- Moves with a slide's table and trips an inductive sensor at each end of the stroke.
- Datum (mm): table centre; x from the sensors' common line, height from the carriage plate's top.
- Plate: reaches y ±21, M3 threads at x 0, y ±7.
- Screw heads, 8.5 diameter, stand on the plate at x 8, y ±15.
- Sensor faces lie 1 below the datum; assured range 2.4. Each switches when an edge comes within 3 of its middle.
- At the trip points, the sensor's middle is at y −68 (motor end) or y +35 (far end).
- Fixed nuts and studs beside the sensors begin at x −7. The cover is 7 above the datum.
- No load but its own weight. 300 a year.

The two trip points fix the length: the edges must lie 3 inside the sensor middles, at y −65 and +32. One strip of 97 therefore serves both sensors.

It is DC01 steel, which an inductive sensor picks up at its full range; aluminium would shorten it. One millimetre is enough, since the longest overhang is 44 and carries only itself. Lying flat on the plate, the strip keeps the 1 gap, well inside the assured 2.4.

It is 10 wide, which leaves 2 to the fixed nuts. Two round notches of 10 diameter clear the screw heads by 0.75 and leave 8 of width.

Laser-cut and zinc plated, it needs no bend. Its holes are plain 3.4, because the fine setting is done at the sensors.

CAD program (CadQuery, mm):

```python
"""Flag. Notched round the screw heads that stand on the carriage plate."""

import cadquery as cq

CLEAR = {3: 3.4, 4: 4.5, 5: 5.5, 6: 6.6}  # clearance holes
STROKE = 50
TRIP, OVERTRAVEL = 1, 5  # past each end of the useful stroke: where the sensor switches, and where the buffer is met
CARRIAGE_Y = 169
HOME_Y = 176  # the carriage's centre at the far end of the useful stroke
TRAVEL = (HOME_Y - STROKE - OVERTRAVEL - CARRIAGE_Y, HOME_Y + OVERTRAVEL - CARRIAGE_Y)
RUNNER_HOLES = (38, 30)
FLANGE_T = 10
HOUSING_FRONT = 31.5
NOSE_Y = 25.5
BUFFER_L = 8
FLANGE_Y = CARRIAGE_Y - HOUSING_FRONT
FIXED_FRONT_Y = FLANGE_Y - FLANGE_T + TRAVEL[0] - BUFFER_L
FAR_FRONT_Y = CARRIAGE_Y + NOSE_Y + TRAVEL[1] + BUFFER_L
SWITCH_AHEAD = 3  # a sensor switches when the flag's edge is so far short of the sensor's middle
BRACKET_SLOT_Y = 10
FIXED_BRACKET_Z, FAR_BRACKET_Z = 4.5, 7.5  # the sensor brackets' screws, from the face of each bearing block that looks at the carriage
BRACKET_SCREW_YS = (FIXED_FRONT_Y - FIXED_BRACKET_Z, FAR_FRONT_Y + FAR_BRACKET_Z)
LIMIT_Y, HOME_SENSOR_Y = (y - BRACKET_SLOT_Y for y in BRACKET_SCREW_YS)  # the middles of the motor-end and far-end sensors
FLAG_X, FLAG_W, FLAG_T, FLAG_SCREWS, FLAG_NOTCH_D = 11, 10, 1, (-7, 7), 10  # it passes 1 above the sensors, whose assured range is 2.4
FLAG_ENDS = (LIMIT_Y + SWITCH_AHEAD - (HOME_Y - STROKE - TRIP), HOME_SENSOR_Y - SWITCH_AHEAD - (HOME_Y + TRIP))

notches = (
    cq.Workplane("XY")
    .center(RUNNER_HOLES[0] / 2 - FLAG_X, 0)
    .rarray(1, RUNNER_HOLES[1], 1, 2)
    .circle(FLAG_NOTCH_D / 2)
    .extrude(FLAG_T)
)

flag = (
    cq.Workplane("XY", origin=(0, FLAG_ENDS[0], 0))
    .box(FLAG_W, FLAG_ENDS[1] - FLAG_ENDS[0], FLAG_T, centered=(True, False, False))
    .edges("|Z")
    .fillet(1)
    .cut(notches)
    .faces(">Z")
    .workplane(origin=(0, 0, FLAG_T))
    .pushPoints([(0, y) for y in FLAG_SCREWS])
    .hole(CLEAR[3])
)

result = flag
```
